Inside a tongue drum, this piece holds the roots of six wooden tongues still and passes their blows into the box; a 250 N hand on the longest tongue, 251 mm out, turns the root with 63 N m. Take the middle of the top edge against the end wall as datum: the tongues start 47 mm inward, the side walls' faces lie at y = ±128 mm with full-height housings 47.1 mm wide and 3 mm deep, and a 15 mm divider at y = 0 ends 42.1 mm from the end wall. A jack comes through that wall at y = -72, 52.5 mm down, with a 24 mm washer and lugs that reach 29 mm inward, and is fitted from inside together with its leads; the floor is 105 mm down, and at least 20 mm above it must stay open for wiring. The yearly need is 400.

To stop the roots from turning, the wood must support the top right up to the line where the tongues start, so the block is 47 mm wide. I make it of maple, 80 mm high, which gives tall glue faces on the end wall and in the housings and leaves 25 mm below for wires.

At 261.8 mm long it enters each 3 mm housing with 0.1 mm to spare for glue, and it can slide down until its top is flush with the rim. A groove 15.2 mm wide and 5 mm deep takes the divider's end.

The jack needs a way in from inside, so a 30 mm bore runs right through. It clears the 24 mm washer by 3 mm all round and leaves 12.5 mm of wood below and 37.5 mm above. The block is sawn from planed stock, and the groove and bore are routed.

CAD program (FreeCAD, mm):

```python
"""Jack block. The root block behind the jack, bored to clear its inner washer and nut."""

import FreeCAD as App
import Part
from FreeCAD import Vector

LENGTH = 450
WIDTH = 280
WALL_H = 105
SIDE_T, END_T = 12, 19  # thickness of the side walls and of the end walls
GLUE_LINE = 0.1
INNER_X, INNER_Y = LENGTH / 2 - END_T, WIDTH / 2 - SIDE_T
ROOT_X = 159
BLOCK_W, BLOCK_H, HOUSING_DEPTH = INNER_X - ROOT_X, 80, 3
BLOCK_L = 2 * (INNER_Y + HOUSING_DEPTH - GLUE_LINE)
DIVIDER_T, GROOVE_DEPTH = 15, 5
GROOVE_W = DIVIDER_T + 2 * GLUE_LINE
JACK_Y = 72
JACK_ROOM_D = 30


def make_root_block():
    """The origin is the middle of the top edge that meets the end wall."""
    block = Part.makeBox(BLOCK_W, BLOCK_L, BLOCK_H, Vector(-BLOCK_W, -BLOCK_L / 2, -BLOCK_H))
    groove = Part.makeBox(
        2 * GROOVE_DEPTH,
        GROOVE_W,
        BLOCK_H,
        Vector(-BLOCK_W - GROOVE_DEPTH, -GROOVE_W / 2, -BLOCK_H),
    )
    return block.cut(groove)


jack_room = Part.makeCylinder(
    JACK_ROOM_D / 2, BLOCK_W, Vector(0, -JACK_Y, -WALL_H / 2), Vector(-1, 0, 0)
)
result = make_root_block().cut(jack_room)
Part.show(result)
```
